- Closes the inward face of a robot's right thigh, so that no finger or cable gets into its moving crank.
- Datum: the hip's centre; x forward, z up, y toward the other leg, in mm.
- Thigh plate: its face is at y = 36. Its outline has a radius of 81 round (0, −240) and 29 round (−10, −360).
- M3 threads in the plate: (±73, −227) and (±30, −326).
- Inside it must clear a turning screw head at (0, −240) that reaches y = 48.5, and a cap 46 across at (−10, −360) that reaches y = 43.
- The disc of the thigh's head lies above z = −159.
- In a squat the shank folds up behind the knee. The plate is hollowed for it there, to a radius of 57.5 round (−101, −324).
- Knocks from the other leg and from falls; sun and dust.
- 4 a year, black.

The cover is a free-form shell of 2 mm, and four a year never pay for a mould. It is printed in nylon powder from PA12, and dyed black.

The shape is lofted through three outlines, at y = 36, 46 and 53, each a little smaller than the one before. The inner face of the crown is at y = 51, so the crank's screw head has 2.5 mm. The rim follows the plate about a millimetre outside its edge at the sides. Below it reaches some 160 mm from the crank's axis, round the knee's cap. There the wall alone does not keep fingers and cables out: in front of the knee it stands up to some 16 mm clear of the plate's edge, and without a lip this gap is open toward the shank. So the rim has a flat lip round the knee's front and underside, from y = 36 to 38, that reaches from the wall to 1.5 mm over the plate's edge. It goes no further, as the knee bearing's boss, 52 across, stands out of the plate to y = 38; the lip clears it by 1.5 mm. Behind the knee the rim is drawn in further than in front, to leave room for the folded shank. The top is nearly level and stays below z = −159.3, so it clears the head's disc by at least 0.3 mm.

Each screw stands in a sunk well of 6.5 mm. Its seat is 4 mm above the plate, so a short M3 screw is enough, and its head lies below the surface.

The model, in build123d:

```python
"""Right inner thigh cover."""

import math
from build123d import *

YAW_Z = -151  # roll axis to yaw flange
KNEE_DRIVE = (0, -240)  # x, z in the thigh
KNEE = (-10, -360)
CLEARANCE = {3: 3.4, 4: 4.5, 5: 5.5, 6: 6.6, 8: 9}
CAP_HEAD = {3: 5.5, 4: 7, 5: 8.5, 6: 10, 8: 13}
THIGH_R, THIGH_TIP_R, HEAD_T = 81, 29, 8
PLATE_TOP = YAW_Z - HEAD_T
LIP_TOP, LIP_T, LIP_LAP = -275, 2, 1.5  # lip round the knee: its upper end, its thickness, and its reach over the plate's edge


def polar(radius, angle, centre=(0, 0)):
    return centre[0] + radius * math.cos(math.radians(angle)), centre[1] + radius * math.sin(math.radians(angle))


def at_angles(radius, angles, centre=(0, 0)):
    return [polar(radius, angle, centre) for angle in angles]


def facing(point, way):
    """A place on a face, with z pointing out of the metal."""
    return Location(Plane(origin=point, z_dir=way))


def on_y(y, points, way=1):
    return [facing((x, y, z), (0, way, 0)) for x, z in points]


def half_section(points):
    """Sketch for a revolve about z, from (diameter, z) or (diameter, z, chamfer)."""
    with BuildSketch(mode=Mode.PRIVATE) as section:
        Polygon(*[(p[0] / 2, p[1]) for p in points], align=None)
        for d, z, size in (p for p in points if len(p) == 3):
            chamfer(section.vertices().sort_by_distance((d / 2, z, 0))[0], size)
    return Plane.XZ * section.sketch


def teardrop(a, radius_a, b, radius_b):
    """A flat face: two circles and the tangents between them."""
    way = math.degrees(math.atan2(b[1] - a[1], b[0] - a[0]))
    spread = math.degrees(math.acos((radius_a - radius_b) / math.dist(a, b)))
    with BuildSketch(mode=Mode.PRIVATE) as shape:
        with BuildLine():
            back = ThreePointArc(*at_angles(radius_a, (way + spread, way + 180, way - spread), a))
            tip = ThreePointArc(*at_angles(radius_b, (way - spread, way, way + spread), b))
            Line(back @ 1, tip @ 0)
            Line(tip @ 1, back @ 0)
        make_face()
    return shape.sketch


def drilled(places, profile):
    """Cuts a round hole at each place; profile: (diameter, depth) from the mouth inward."""
    with BuildPart(mode=Mode.PRIVATE) as tool:
        revolve(half_section([(0, 0), *[(d, -depth) for d, depth in profile], (0, -profile[-1][1])]))
    with Locations(*places):
        add(tool.part, mode=Mode.SUBTRACT)


def plain_holes(places, d, depth):
    drilled(places, [(d, 0), (d, depth)])


def counterbores(places, size, sunk, depth):
    head = CAP_HEAD[size] + 1
    drilled(places, [(head, 0), (head, sunk), (CLEARANCE[size], sunk), (CLEARANCE[size], depth)])


INNER_COVER_SCREWS = [*at_angles(74, (10, 170), KNEE_DRIVE), (30, -326), (-30, -326)]
COVER_ANGLES = (0, 25, 48, 62, 75, 90, 105, 118, 132, 155, 180, 205, 228, 245, 256, 266, 276, 287, 305, 332)
INNER_COVER = [
    (-36, (82, 82, 84, 90, 83, 80, 83, 90, 84, 82, 82, 80, 78, 102, 148, 160, 154, 134, 99, 83)),
    (-46, (80, 80, 82, 88, 82, 79, 82, 88, 82, 80, 80, 78, 76, 99, 145, 157, 151, 131, 97, 81)),
    (-53, (73, 73, 75, 81, 76, 74, 76, 81, 75, 73, 73, 71, 69, 89, 135, 148, 142, 120, 88, 74)),
]


def cover_body(rows, wall=0):
    """A cover's skin, lofted through its rows; with a wall, the room inside it."""
    out, sections = math.copysign(1, rows[0][0]), []
    for k, (y, reaches) in enumerate(rows):
        y -= out * wall * (k == len(rows) - 1) + out * wall / 2 * (k in (0, len(rows) - 2))
        spots = [Vector(*polar(r, angle, KNEE_DRIVE)) for r, angle in zip(reaches, COVER_ANGLES)]
        along = [(b - a).normalized() for a, b in zip(spots[-1:] + spots[:-1], spots[1:] + spots[:1])]
        spots = [Vector(p.X - wall * t.Y, y, p.Y + wall * t.X) for p, t in zip(spots, along)]
        rim = [polar(r, angle) for r, angle in zip(rows[0][1], COVER_ANGLES)]
        steps = [math.dist(a, b) for a, b in zip(rim, rim[1:] + rim[:1])]
        sections.append(Wire([Edge.make_spline(spots, periodic=True, parameters=[sum(steps[:i]) for i in range(len(steps) + 1)])]))
    return Solid.make_loft(sections)


def thigh_cover(rows, screws):
    """A shell of 2 mm, with a sunk boss for each screw and a lip round the knee."""
    rim, crown = rows[0][0], rows[-1][0]
    out, skin = math.copysign(1, rim), cover_body(rows)
    with BuildPart(mode=Mode.PRIVATE) as room:
        add(cover_body(rows, 2))
        plain_holes(on_y(crown, screws, out), 11, abs(crown - rim) + 2)
        with BuildSketch(Plane.XZ.offset(-rim - LIP_T)):  # the room leaves the lip standing, from the wall to the plate
            with Locations((0, LIP_TOP)):
                Rectangle(200, 200, align=(Align.CENTER, Align.MAX))
            add(teardrop(KNEE_DRIVE, THIGH_R - LIP_LAP, KNEE, THIGH_TIP_R - LIP_LAP), mode=Mode.SUBTRACT)
        extrude(amount=2 * LIP_T, mode=Mode.SUBTRACT)
    with BuildPart(mode=Mode.PRIVATE) as cover:
        add(skin)
        add(room.part, mode=Mode.SUBTRACT)
        counterbores(on_y(crown + out, screws, out), 3, abs(crown - rim) - 3, abs(crown - rim) + 2)
        with Locations((0, 0, PLATE_TOP - 0.3)):
            Box(200, 200, 10, align=(Align.CENTER, Align.CENTER, Align.MIN), mode=Mode.SUBTRACT)
    return cover.part


def make_left_inner_thigh_cover():
    return thigh_cover(INNER_COVER, INNER_COVER_SCREWS)


part = make_left_inner_thigh_cover()

with BuildPart() as twin:
    mirror(part, Plane.XZ)

result = twin.part
```
